On a toy quadcopter's flight board sits a pressure sensor, 2.0 by 2.5 mm and 1.0 mm high, with an open port on top. A soft open-cell pad has to stay above it, to keep off light and the propellers' draught. Your part holds that pad to the board.

Nothing sticky may touch the sensor or its port, and air must still reach it through the pad, which will be cut to your outline. The next component stands 3.8 mm from the sensor's centre, beside its long side. The load is only the pad's own weight under vibration. Assembly is by hand, with no liquid glue. 200,000 a year.

The pad needs a sticky footing all round the sensor and none on it. That makes a small closed frame, die cut from foam tape that sticks on both sides, so no glue has to be dispensed.

The window is 2.4 by 2.9 mm, which leaves 0.2 mm round the sensor for placing by hand. The tape is 1.5 mm thick, so the pad lies 0.5 mm above the port and doesn't press on it.

Outside, the frame measures 5.4 by 5.9 mm. Its border is 1.5 mm wide on every side, enough to stick and to be handled. It reaches 2.7 mm from the centre toward the neighbour at 3.8 mm. Corners are rounded, 0.6 mm outside and 0.3 mm in the window, so the cutting rule has no sharp turns.

CAD program (CadQuery, mm):

```python
"""Foam frame."""

import cadquery as cq

FOAM_SIZE = (5.4, 5.9)
FOAM_WINDOW = (2.4, 2.9)
FOAM_CORNER = 0.6
FOAM_FRAME_T = 1.5


def make_foam_frame():
    """Sticks to the board round the barometer and carries the pad, so that no adhesive lies on the sensor's port."""
    window = (
        cq.Workplane("XY")
        .rect(*FOAM_WINDOW)
        .extrude(FOAM_FRAME_T)
        .edges("|Z")
        .fillet(FOAM_CORNER / 2)
    )
    return (
        cq.Workplane("XY")
        .rect(*FOAM_SIZE)
        .extrude(FOAM_FRAME_T)
        .edges("|Z")
        .fillet(FOAM_CORNER)
        .cut(window)
    )


result = make_foam_frame()
```
